A hospital bed rolls on four central-locking castors, and each needs a holder that joins it to the base frame; 1,200 are needed a year. Measured up from the castor's seat, the stem is 31.8 mm in diameter and 76 mm high, with a 38 mm collar under the seat. A 12 mm hexagon brake shaft crosses the stem's axis at 25 mm, runs across the bed and turns by 20°. An M6 thread in the stem's foot-end side, at 58 mm, secures it. The frame rail's flat outer face stands 20 mm from the stem's axis and reaches from 20 mm below the seat to 40 mm above it. Two 4 mm plates brace the holder to the rail, their faces 20 mm to either side of the axis. A soft plug that reaches 10 mm down closes the top against cleaning water. The castor carries up to 1,400 N, with its wheels trailing by 47 mm.

The stem asks for a round bore and the rail for a wall that touches it 20 mm from the axis. Drawn tube of 40 mm outside and 32 mm inside gives both without turning. I saw it from S235, which welds readily to the rail.

The length is 87 mm: 76 for the stem, 10 for the plug and 1 to spare. A 15 mm hole right through at 25 mm lets the hexagon turn, since it measures 13.9 mm over its corners. A 6.6 mm hole at 58 mm, in one wall only, takes the stem's screw.

The trailing wheels bend the socket with 1,400 N x 47 mm = 66 N m. At the brake hole, where the walls are cut, about 1,900 mm³ of section modulus is left. That makes 35 MPa, far below the steel's 235.

CAD program (FreeCAD, mm):

```python
"""Castor socket."""

import FreeCAD as App
import Part
from FreeCAD import Vector

M6_HOLE = 6.6
STEM_D = 32
STEM_SCREW_Z = 58
SOCKET_D = 40
SOCKET_L = 87
BRAKE_UP = 25
BRAKE_HOLE = 15

socket = Part.makeCylinder(SOCKET_D / 2, SOCKET_L)
socket = socket.cut(Part.makeCylinder(STEM_D / 2, SOCKET_L))
socket = socket.cut(
    Part.makeCylinder(BRAKE_HOLE / 2, 2 * SOCKET_D, Vector(0, -SOCKET_D, BRAKE_UP), Vector(0, 1, 0))
)
socket = socket.cut(
    Part.makeCylinder(M6_HOLE / 2, SOCKET_D, Vector(0, 0, STEM_SCREW_Z), Vector(1, 0, 0))
)  # the stem's screw

result = socket.removeSplitter()
Part.show(result)
```
